A drone has two electronics boxes that stand on its deck and lift off for service with the wiring left in place. This is their long wall; one pattern should serve both sides of both boxes. Heights are from the deck, positions from the wall's middle.

- The lid is 118 mm long, with its underside at 37 mm.
- The wall is bonded to an upright frame near each end, which begins 50 mm from the middle and is 8 mm deep.
- Two battery leads, 3.4 mm thick and 8 mm apart, pass at the middle, up to 9.1 mm high.
- Signal leads pass 44 mm to either side, in bundles up to 7 mm wide and 8 mm high.
- Rubber edging protects the leads and takes 0.6 mm of each opening's edge.

The wall carries no load but handling, and must be light and non-conducting. 200 a year.

For the box to lift off over its wiring, the openings have to be notches in the lower edge and not holes. The middle one is 17 mm wide and 10.5 mm high. Inside the edging that leaves 15.8 x 9.9 mm for leads that take 11.4 x 9.1 mm. The two at 44 mm are 9 x 9 mm, which leaves 7.8 x 8.4 mm for the bundles. They end 48.5 mm from the middle, 1.5 mm short of the frames, so the bonded strips stay whole.

The layout is symmetrical, so one panel fits all four places; where no battery lead passes, the middle notch just stays open.

The panel is 118 x 37 mm, routed from 1 mm phenolic laminate: an insulator, light, and stiff enough once it is bonded to frames and lid. The notches have 3 mm corners, which suit the cutter and let the edging follow them.

The part in CadQuery (millimetres):

```python
"""Box side. x runs along the box; the lower edge lies at y = 0."""

import cadquery as cq

box_width = 38
box_length = 118
box_height = 38
panel = 1
notch_y = 44
lead_notch = (9, 9)
pack_notch = (17, 10.5)
box_inside = (box_width - 2 * panel, box_height - panel)

side = cq.Workplane("XY").box(
    box_length, box_inside[1], panel, centered=(True, False, False)
)
pack_cut = (
    cq.Workplane("XY")
    .rect(pack_notch[0], 2 * pack_notch[1])
    .extrude(panel)
    .edges("|Z")
    .fillet(3)
)
lead_cut = (
    cq.Workplane("XY")
    .rect(lead_notch[0], 2 * lead_notch[1])
    .extrude(panel)
    .edges("|Z")
    .fillet(3)
)

result = (
    side.cut(pack_cut)
    .cut(lead_cut.translate((notch_y, 0, 0)))
    .cut(lead_cut.translate((-notch_y, 0, 0)))
)
```
